A robot's mast is two upright posts on a 4.76 mm aluminium deck. A user leaning on the robot loads its foot with 279 N m, fore and aft. This piece lies under the deck and keeps the posts' screws from bending it.
- Each post is 40 square, has an M8 thread in the middle of its lower end and takes about half the moment. The two lie 50 apart, fore and aft.
- Two webs are welded under the deck across that direction. Their inner faces are 71 apart, 10.5 beyond each screw's axis, and they carry the load away.
- The deck's yield strength is about 240 MPa, and about half that within 25 mm of the welds.
- Dry indoor use; ten a year.

Each post tips about its edge, 20 mm from its screw. So half the moment pulls each screw with 140 / 0.02 = 7,000 N, 10.5 mm from a web: 74 N m of bending. A deck strip 38.1 wide, less a 9 mm hole, has a section modulus of 110 mm³ and would see 670 MPa.

A bar 12.7 thick and 38.1 wide has 782 mm³ at the hole, so it sees 94 MPa. Both are stock sizes in 6061-T6, so the piece is sawn, drilled and tumbled.

It is 70 long, which fills the room between the webs with 0.5 to spare at each end and brings the load as close to them as it can. Two 9 mm holes, 50 apart and 10 from the ends, pass the M8 screws.

The part in build123d (millimetres):

```python
"""Mast foot plate. Both posts are screwed down through it, so that the moment at the mast's foot reaches the webs without bending the deck.
Here z runs from the piece's front end to the robot's rear, and y points down, away from the deck."""

from collections import namedtuple
from build123d import *

Y = Vector(0, 1, 0)
ON = (Align.CENTER, Align.CENTER, Align.MIN)
CLEAR = {2: 2.4, 2.5: 2.9, 3: 3.4, 4: 4.5, 5: 5.5, 6: 6.6, 8: 9}


def aimed(at, way, across=None):
    """The place at a point whose z axis runs along way."""
    return Location(Plane(origin=at, z_dir=way, x_dir=across))


Bore = namedtuple("Bore", "at along d depth thread thread_depth sink reamed fine", defaults=(0, 0, 0, False, 0))


def drilled(at, along, d, depth, sink=0):
    return Bore(Vector(at), Vector(along), d, depth, sink=sink)


def drills(bores):
    """The room that each drill, tap and countersink takes."""
    rooms = []
    for b in bores:
        r, mouth = b.d / 2, (b.thread or b.d) / 2
        steps = [(b.sink / 2, 1), (b.sink / 2, 0), (mouth, mouth - b.sink / 2)] if b.sink else [(mouth, 0.01)]
        steps += [(mouth, -b.thread_depth), (r, -b.thread_depth)] if b.thread else []
        wire = Wire.make_polygon([(u, 0, v) for u, v in [(0, steps[0][1]), *steps, (r, -b.depth), (0, -b.depth - 0.6 * r)]])
        rooms.append(Solid.revolve(Face(wire), 360, Axis.Z).moved(aimed(b.at, -b.along)))
    return rooms


MAST_Y = (-10, 40)
MAST_FOOT_W, MAST_FOOT_T, MAST_FOOT_LENGTH = 38.1, 12.7, 70  # under the deck, between its webs, which are welded on their outer faces there
MIDDLE_Y = sum(MAST_Y) / 2
MAST_FOOT_HOLES = [drilled((0, MAST_FOOT_T / 2, MAST_FOOT_LENGTH / 2 + y - MIDDLE_Y), -Y, CLEAR[8], MAST_FOOT_T + 1) for y in MAST_Y]

with BuildPart() as plate:
    Box(MAST_FOOT_W, MAST_FOOT_T, MAST_FOOT_LENGTH, align=ON)
    add(drills(MAST_FOOT_HOLES), mode=Mode.SUBTRACT)

result = plate.part
```
